The last wheel of a toy's gear train drives the 3 mm steel shaft that works its legs. It must never slip on that shaft, and it also fixes the shaft's place endways.

Positions along the shaft, from the end of the neighbouring free gear:
- 0.15 to 0.75 mm: a 6 mm retaining clip in a groove, the shoulder to locate against.
- Beyond the clip the shaft is knurled, about 0.1 mm over size.
- 4.75 mm: the flange of the shaft's bearing.
- The driving pinion is acetal: 9 teeth, module 0.5, 20°, profile shift +0.4, reaching to 4.6 mm. Its axis is 10.45 mm away, 0.05 mm closer than nominal.
- Stalled torque on this wheel: 93 mN m, at 30 rpm when running.

Needed: 10,000 a year.

A nominal 10.5 mm at module 0.5 gives 42 teeth in the pair, so this wheel has 33, with a shift of −0.4 to suit the pinion. It is moulded in nylon, PA6, which runs well on acetal and is tough enough to be pressed on a knurl.

Tooth force is 93 / 8.25 = 11.3 N. Over a 4.2 mm face that is 11.3 / (4.2 × 0.5 × 0.3) = 18 MPa; a 1.6 mm face would see 47 MPa, about the yield of damp nylon.

A solid disc that thick would sink and distort, so a 1.8 mm web joins the toothed rim to a 5.6 mm hub. The 2.94 mm bore presses on the knurl.

A recess 7.6 mm wide and 0.6 mm deep swallows the clip, so the wheel seats on it without taking up more length. The total of 4.45 mm leaves 0.15 mm at each neighbour.

CAD program (CadQuery, mm):

```python
"""Output gear. Pressed on the knurl of the output shaft, against the clip.

The flat face is on z = 0, 0.15 from the end of the free gear; z points to the shaft's bearing.
"""

import math
import cadquery as cq

DRAFT = 1
LEAD_IN = 0.3
MODULE, PRESSURE_ANGLE, BACKLASH, ADDENDUM, DEDENDUM = 0.5, math.radians(20), 0.1, 0.95, 1.2
BIG_WHEEL = (33, -0.4)
ROOT_R = 0.12
OUTPUT_WHEEL_T, OUTPUT_WEB_T, OUTPUT_RIM_D = 4.2, 1.8, 12
PRESS_FIT = 0.06
OUTPUT_GEAR_L = 4.45
OUTPUT_HUB_D = 5.6
CLIP_T = 0.6
CLIP_RECESS_D = 7.6
SHAFT_D = 3


def polar(r, angle):
    return r * math.cos(angle), r * math.sin(angle)


def half_tooth(gear, r):
    """Half the angle that an involute tooth takes at radius r."""
    teeth, shift = gear
    base = MODULE * teeth / 2 * math.cos(PRESSURE_ANGLE)
    roll = math.acos(min(base / r, 1))
    at_pitch = (math.pi / 2 + 2 * shift * math.tan(PRESSURE_ANGLE) - BACKLASH / MODULE / 2) / teeth
    return at_pitch + math.tan(PRESSURE_ANGLE) - PRESSURE_ANGLE - (math.tan(roll) - roll)


def spur(gear, thickness):
    """A spur gear on z = 0, with a tooth on +x."""
    teeth, shift = gear
    pitch_r = MODULE * teeth / 2
    root, tip = pitch_r - MODULE * (DEDENDUM - shift), pitch_r + MODULE * (ADDENDUM + shift)
    start = max(root, pitch_r * math.cos(PRESSURE_ANGLE))
    middle = (start + tip) / 2
    at_start, at_middle, at_tip = [half_tooth(gear, r) for r in (start, middle, tip)]
    pitch = 2 * math.pi / teeth

    outline = cq.Workplane("XY").moveTo(*polar(root, -at_start))
    for i in range(teeth):
        a = i * pitch
        outline = (
            outline.lineTo(*polar(start, a - at_start))
            .threePointArc(polar(middle, a - at_middle), polar(tip, a - at_tip))
            .threePointArc(polar(tip, a), polar(tip, a + at_tip))
            .threePointArc(polar(middle, a + at_middle), polar(start, a + at_start))
            .lineTo(*polar(root, a + at_start))
            .threePointArc(polar(root, a + pitch / 2), polar(root, a + pitch - at_start))
        )
    return (
        outline.close()
        .extrude(thickness)
        .edges("|Z")
        .filter(lambda e: abs(math.hypot(e.Center().x, e.Center().y) - root) < 1e-4)
        .fillet(ROOT_R)
    )


def clip_recess():
    """In the output gear's flat face: the room for the clip, and the bore's lead-in."""
    bore_r = (SHAFT_D - PRESS_FIT) / 2
    return (
        cq.Workplane("XZ")
        .polyline([
            (0, 0),
            (CLIP_RECESS_D / 2, 0),
            (CLIP_RECESS_D / 2, CLIP_T),
            (bore_r + LEAD_IN, CLIP_T),
            (bore_r, CLIP_T + LEAD_IN),
            (0, CLIP_T + LEAD_IN),
        ])
        .close()
        .revolve(360, (0, 0), (0, 1))
    )


web = cq.Workplane("XY", origin=(0, 0, OUTPUT_WEB_T))
rim = web.circle(OUTPUT_RIM_D / 2).extrude(OUTPUT_WHEEL_T, taper=-DRAFT)
hub = web.circle(OUTPUT_HUB_D / 2).extrude(OUTPUT_GEAR_L - OUTPUT_WEB_T, taper=DRAFT)
bore = cq.Workplane("XY").circle((SHAFT_D - PRESS_FIT) / 2).extrude(OUTPUT_GEAR_L)

result = (
    spur(BIG_WHEEL, OUTPUT_WHEEL_T)
    .cut(rim)
    .union(hub)
    .cut(bore)
    .cut(clip_recess())
)
```
